- Right-hand side arm of folding spectacles, as seen from the front (the wearer's left); it springs against the head and cores a plastic ear tip.
- Datum: hinge axis, at mid-hinge. The hinge foot is soldered to the arm's inner face, 1.9 mm outboard, ending 3.8 mm behind.
- Opening stop: the front's back face, 4 mm ahead, leaning 8° top forward and 7° off square to the arm. From 2 mm up it steps 0.6 mm closer; the arm must clear and continue that step.
- Ear tip: starts 77 mm behind and 3 mm up; 4.3 mm high and 3.2 mm thick there, with 0.5 mm walls at the edges and 1 mm on the flats. It bends down 33° about 26 mm further on. The core must reach 50 mm in and hold the optician's bend.
- At the tip's start, the arm must have turned in 8° and its lower edge 10°.
- Load: 3 N outward, 133 mm behind, without lasting bend.
- No swaging. 3,000 a year.

Think of it as a leaf spring with a stop at one end. Quarter-hard 304 stainless, yielding at 520 MPa, is laser-cut from 1 mm sheet. Behind the hinge foot the blade is 6.4 mm high, so 3 × 129 / (6.4 × 1² / 6) = 363 MPa. At 0.8 mm thick it would yield.

The blade grows to about 7.3 mm, then blends without a shoulder into a flat tail 3 mm high at the tip's mouth. There 3 × 56 / (3 × 1² / 6) = 336 MPa. The tail tapers to 1.6 mm at the bend and runs 53 mm in, so it fits the tip's walls without swaging.

The 8° and 10° turns share the same 25 mm, so one slanted rolling makes both. The pressed step, 0.6 mm deep, fades out over that length and leaves the tail flat.

The front end is ground to both angles of the stop, so that it lands flat, and a notch 0.8 mm deep clears the front's step. It is polished and painted, with the stop face bare.

CAD program (FreeCAD, mm):

```python
"""Right temple."""

from math import cos, radians, sin, tan
import FreeCAD as App
import Part
from FreeCAD import Vector

STEP_H, STEP_RISE = 1.2, 1.5  # its height, and from its middle up to the edge
BLADE_T = 1
STEP_DEPTH = 0.6
WRAP = 5
HINGE_Y, TILT = 4, 8  # behind the end piece; tilt of the front
BLADE_TOP, BLADE_BOTTOM, BLADE_RISE = 4.1, -2.1, 1.1
BELLY_Y, BELLY_TOP, BELLY_BOTTOM, BELLY_R = 52, 5.1, -2.3, 30
BUTT_R, NOTCH_DEPTH = 0.4, STEP_DEPTH + 0.2
BLADE_X, SPLAY = 1.9, 2  # the open blade leans outward
BOW_L, BOW, TWIST = 25, 8, 10  # behind the belly it curves and twists inward, so that the tip lies on the head behind the ear
BOW_R = BOW_L / radians(BOW)
TAIL_Z, TAIL_DROOP = 1.4, 4
TAIL_BEND_AT, TAIL_BEND, TAIL_BEND_R, TAIL_DROP_L = 26.5, 33, 28, 27
TAIL_ROOT_H, TAIL_ROOT_R = 3, 12  # the blade blends into it without a shoulder, and it tapers to the bend
TAIL_H, TAIL_END_R = 1.6, 0.7  # it stays flat, in place of being swaged round


def rounded(corners):
    """A polygon of corners (x, y, radius)."""
    points = [Vector(0, x, y) for x, y, radius in corners]
    edges = []
    ends = []
    for k, (x, y, radius) in enumerate(corners):
        corner = points[k]
        back = (points[k - 1] - corner).normalize()
        ahead = (points[(k + 1) % len(points)] - corner).normalize()
        half = back.getAngle(ahead) / 2
        start = corner + back * (radius / tan(half))
        end = corner + ahead * (radius / tan(half))
        if radius:
            middle = corner + (back + ahead).normalize() * (radius / sin(half) - radius)
            edges.append(Part.Arc(start, middle, end).toShape())
        ends.append((start, end))
    for k in range(len(ends)):
        edges.append(Part.LineSegment(ends[k - 1][1], ends[k][0]).toShape())
    return Part.Face(Part.Wire(Part.sortEdges(edges)[0]))


def step_section(thick, reach, depth=STEP_DEPTH):
    """A cut through stepped sheet: x is depth behind the face, y is height over the middle of the step."""
    def line(*points):
        return Part.LineSegment(*[at(x, y) for x, y in points]).toShape()

    def bezier(*points):
        curve = Part.BezierCurve()
        curve.setPoles([at(x, y) for x, y in points])
        return curve.toShape()

    def at(x, y):
        return Vector(BLADE_T / 2 - x, 0, BLADE_TOP - STEP_RISE - TAIL_Z + y)

    y = -thick / 3
    return Part.Wire([
        line((0, -reach), (0, -STEP_H / 2)),
        bezier((0, -STEP_H / 2), (0, -STEP_H / 6), (depth, STEP_H / 6), (depth, STEP_H / 2)),
        line((depth, STEP_H / 2), (depth, reach)),
        line((depth, reach), (depth + thick, reach)),
        line((depth + thick, reach), (depth + thick, y + STEP_H / 2)),
        bezier((depth + thick, y + STEP_H / 2), (depth + thick, y + STEP_H / 6), (thick, y - STEP_H / 6), (thick, y - STEP_H / 2)),
        line((thick, y - STEP_H / 2), (thick, -reach)),
        line((thick, -reach), (0, -reach)),
    ])


def bow(t):
    """The middle of the sheet at the height of the tail: t is 0 at the belly and 1 at the mouth of the tip."""
    belly = (
        App.Placement(Vector(), App.Rotation(Vector(0, 0, 1), -(WRAP + SPLAY)))
        * App.Placement(Vector(), App.Rotation(Vector(1, 0, 0), BLADE_RISE))
        * App.Placement(Vector(BLADE_X + BLADE_T / 2, BELLY_Y, TAIL_Z), App.Rotation())
    )
    return (
        belly
        * App.Placement(Vector(-BOW_R, 0, 0), App.Rotation(Vector(0, 0, 1), BOW * t))
        * App.Placement(Vector(BOW_R, 0, 0), App.Rotation(Vector(0, 1, 0), TWIST * t))
    )


def mouth():
    return (
        bow(1)
        * App.Placement(Vector(), App.Rotation(Vector(1, 1, 1), 120))  # x along the tail, y up
        * App.Placement(Vector(), App.Rotation(Vector(0, 0, 1), -TAIL_DROOP))
    )


def tail_corners():
    """Corners (x, y, radius) from the mouth along the lower edge, and back along the upper one."""
    edges = []
    angle = radians(TAIL_BEND)
    for up in (-1, 1):
        half = up * TAIL_H / 2
        end_x = TAIL_BEND_AT + TAIL_DROP_L * cos(angle) + half * sin(angle)
        end_y = half * cos(angle) - TAIL_DROP_L * sin(angle)
        bend = (TAIL_BEND_AT + half * tan(angle / 2), half, TAIL_BEND_R + half)
        edges.append([(0, up * TAIL_ROOT_H / 2, 0), bend, (end_x, end_y, TAIL_END_R)])
    return edges[0] + edges[1][::-1]


def temple_sheet():
    """The right temple as pressed, before it is trimmed; the step runs out along the bow."""
    reach = 30
    ribs = []
    for t in [k / 4 for k in range(5)]:
        rib = step_section(BLADE_T, reach, STEP_DEPTH * (1 - t**4))
        rib.Placement = bow(t)
        ribs.append(rib)
    bowed = Part.makeLoft(ribs, True, False, False, 8)
    blade = Part.Face(ribs[0]).extrude(bow(0).Rotation.multVec(Vector(0, -(BELLY_Y + 15), 0)))
    tail = Part.makeBox(BLADE_T, TAIL_BEND_AT + TAIL_DROP_L + 15, 2 * reach,
                        Vector(-BLADE_T / 2, 0, BLADE_TOP - STEP_RISE - TAIL_Z - reach))
    tail.Placement = bow(1)
    return bowed.fuse([blade, tail])


def temple_outline():
    """Trimmed along the end piece, so that the whole slanted end lies flat on it as the opening stop; its notch clears the front's lip."""
    def butt(z, back=0.0, radius=0.0):
        return (back - HINGE_Y) / cos(radians(TILT)) - z * tan(radians(TILT)), z, radius

    notch = BLADE_TOP - STEP_RISE - STEP_H
    tail = []
    for x, y, radius in tail_corners():
        position = mouth().multVec(Vector(x, y, 0))
        tail.append((position.y, position.z, radius or TAIL_ROOT_R))
    return rounded([butt(BLADE_BOTTOM, 0, BUTT_R), (BELLY_Y, BELLY_BOTTOM, BELLY_R), *tail, (BELLY_Y, BELLY_TOP, BELLY_R),
                    butt(BLADE_TOP, NOTCH_DEPTH, BUTT_R), butt(notch + STEP_H, NOTCH_DEPTH), butt(notch)])


trim = temple_outline().extrude(Vector(20, 0, 0))
temple = temple_sheet().common(trim)

result = temple
Part.show(result)
```
